Between the wide base of a delivery robot and its narrow upper body, a visible coloured cover has to close the gap round the electronics, 2,000 a year, wiped daily and loaded only by its own weight and a soft gasket. Heights are from the top of the round plate that carries it, 318 mm across with M4 threads at radius 145 every 60 degrees from 30 degrees off the front: the upper body starts at +3.9 with radius 168, its gasket presses down at radius 151 to 159, a light ring of radius 240.5 must be covered at -217, and a scanner looks out below -229. A depth camera behind the front looks out at -24, through places 0 and 47 mm to either side of the middle and a dark pane, 162 by 30 mm, bonded behind them to the cover's inner wall, and a snap-in cap for a 50 mm inspection hole sits at -101, 75 degrees from the front, with hooks that catch 6 mm behind the outer face.

The shape is a hollow cone that narrows upward from radius 248 to 168, so it leaves a mould along its axis with natural draft. I make it in ABS, coloured right through so that scratches don't show white, with a 3 mm wall.

It hangs by a flange at the top, 3.1 mm thick and open inside radius 138. Six screws hold it, and the gasket seals on the same flange, outside their washers. Three camera windows, 20 mm high and 24 and 56 mm wide, are formed by one slide at the front.

The cap's hooks would be too stiff if they caught on the bare wall. A rib 3 mm high crosses the inspection hole's place, which makes them long enough to bend; the hole, bored afterwards in a jig, cuts the rib in two. A small step runs round below the windows.

The model, in CadQuery:

```python
"""Waist. z = 0 is the floor; the top of the plate that carries it, from which the brief measures, is POST_PLATE_TOP, 457.1 up. The front is toward -y."""

import math
import cadquery as cq

WALL = 3
SEAM = 0.8
DRAFT = 1
NECK_Z, NECK_R = 461, 168
WAIST_TOP = NECK_Z - SEAM
WAIST_ROWS = [(248, 228), (240, 258), (219, 310), (195, 368), (175, 418), (169, 443), (NECK_R, WAIST_TOP)]  # radius, height
WAIST_SEAM_Z = 407
WAIST_FLANGE_R, WAIST_SCREW_R = 138, 145
WAIST_SCREW_ANGLES = range(30, 360, 60)
CAP_ANGLE = 75
CAP_Z = 356
CAP_HOLE_D = 50
CAP_RIB_T, CAP_RIB_L, CAP_RIB_H = 2.4, 60, 3
PORT_Z, PORT_H, PORT_R, PORTS = 433, 20, 8, [(0, 24), (47, 56), (-47, 56)]  # middle and width of each camera window
PLATE_Z = 28
PLATE_T = 4.76
PLATE_TOP = PLATE_Z + PLATE_T
DECK_T = 3.04
PILLAR_L = 153
SPACER_L = 45
DECK_Z = PLATE_TOP + PILLAR_L
DECK_TOP = DECK_Z + DECK_T
UPPER_DECK_Z = DECK_TOP + SPACER_L
UPPER_DECK_TOP = UPPER_DECK_Z + DECK_T
POST_L = 215.5
POST_PLATE_Z = UPPER_DECK_TOP + POST_L
POST_PLATE_TOP = POST_PLATE_Z + PLATE_T
CLEAR = {3: 3.4, 4: 4.5, 5: 5.5, 6: 6.6}


def sin(degrees):
    return math.sin(math.radians(degrees))


def cos(degrees):
    return math.cos(math.radians(degrees))


def tan(degrees):
    return math.tan(math.radians(degrees))


def around(radius, angle):
    """A place in plan, by its angle from the front toward +x."""
    return radius * sin(angle), -radius * cos(angle)


def block(x, y, z):
    """A box between pairs of coordinates."""
    return cq.Workplane("XY", origin=(x[0], y[0], z[0])).box(x[1] - x[0], y[1] - y[0], z[1] - z[0], centered=False)


def even_rows(fine, count, inset):
    """Points at even steps along a finely drawn outline, moved to its left by inset."""
    run = [0]
    for a, b in zip(fine, fine[1:]):
        run.append(run[-1] + math.dist(a, b))
    rows = []
    for k in range(count):
        reach = run[-1] * k / (count - 1)
        i = min(sum(s <= reach for s in run), len(fine) - 1)
        a, b, step = fine[i - 1], fine[i], run[i] - run[i - 1]
        u, v = (p + (q - p) * (reach - run[i - 1]) / step for p, q in zip(a, b))
        rows.append((u - inset * (b[1] - a[1]) / step, v + inset * (b[0] - a[0]) / step))
    return rows


def waist_body(inset=0.0):
    """The waist's outer form, running on a little past both ends."""
    (r0, z0), (r1, z1) = WAIST_ROWS[0], WAIST_ROWS[-1]
    curve = cq.Edge.makeSpline([cq.Vector(r, z, 0) for r, z in [(r0 + 2, z0 - 12), *WAIST_ROWS, (r1 - 0.4, z1 + 12)]])
    edge = even_rows([curve.positionAt(k / 200).toTuple()[:2] for k in range(201)], 16, inset)
    return (
        cq.Workplane("YZ")
        .spline(edge)
        .lineTo(0, edge[-1][1])
        .lineTo(0, edge[0][1])
        .close()
        .revolve(360, (0, 0, 0), (0, 1, 0))
    )


def cap_plane():
    (r0, z0), (r1, z1) = WAIST_ROWS[2:4]
    radius = r0 + (r1 - r0) * (CAP_Z - z0) / (z1 - z0)
    return cq.Plane(
        origin=(*around(radius, CAP_ANGLE), CAP_Z),
        xDir=(cos(CAP_ANGLE), sin(CAP_ANGLE), 0),
        normal=(*around(z1 - z0, CAP_ANGLE), r0 - r1),
    )


def camera_ports():
    ports = cq.Workplane("XZ", origin=(0, -NECK_R - 30, 0))
    for x, width in PORTS:
        ports = ports.moveTo(x, PORT_Z).rect(width, PORT_H)
    return ports.extrude(-60).edges("|Y").fillet(PORT_R)


def cap_rib():
    """The inspection hole cuts it in two, and the cap's hooks catch behind it, which makes them long enough to bend. It runs out at the top, so that the core can be drawn."""
    return (
        cq.Workplane(cap_plane())
        .workplane(offset=0.5 - WALL)
        .moveTo(0, 2 * CAP_RIB_H)
        .rect(CAP_RIB_T + 0.4, CAP_RIB_L + 5 * CAP_RIB_H)
        .workplane(offset=-CAP_RIB_H - 0.5)
        .moveTo(0, 0)
        .rect(CAP_RIB_T, CAP_RIB_L)
        .loft(combine=True)
    )


def waist_moulding():
    """It hangs on the post plate by its top flange."""
    body = waist_body()
    r = cq.Edge.makeLine(cq.Vector(0, 0, WAIST_SEAM_Z), cq.Vector(300, 0, WAIST_SEAM_Z)).intersect(body.val()).Edges()[0].Length()
    seam = (  # the line under the camera's band
        cq.Workplane("XZ")
        .polyline([
            (r - SEAM, WAIST_SEAM_Z),
            (r + WALL, WAIST_SEAM_Z),
            (r + WALL, WAIST_SEAM_Z + 2 * WALL),
            (r - SEAM - 2 * WALL * tan(DRAFT), WAIST_SEAM_Z + 2 * WALL),
        ])
        .close()
        .revolve(360, (0, 0, 0), (0, 1, 0))
    )
    core = waist_body(WALL).intersect(block((-300, 300), (-300, 300), (0, POST_PLATE_TOP)))
    return (
        body.intersect(block((-300, 300), (-300, 300), (WAIST_ROWS[0][1], WAIST_TOP)))
        .cut(core)
        .union(cap_rib())
        .faces(">Z")
        .workplane(origin=(0, 0, WAIST_TOP))
        .hole(2 * WAIST_FLANGE_R, 2 * WALL)
        .pushPoints(WAIST_FEET)
        .hole(CLEAR[4], 2 * WALL)
        .cut(camera_ports())
        .cut(seam)
    )


WAIST_FEET = [around(WAIST_SCREW_R, a) for a in WAIST_SCREW_ANGLES]

# inspection hole under the cap
inspection_hole = cq.Workplane(cap_plane()).circle(CAP_HOLE_D / 2).extrude(15, both=True)

result = waist_moulding().cut(inspection_hole)
```
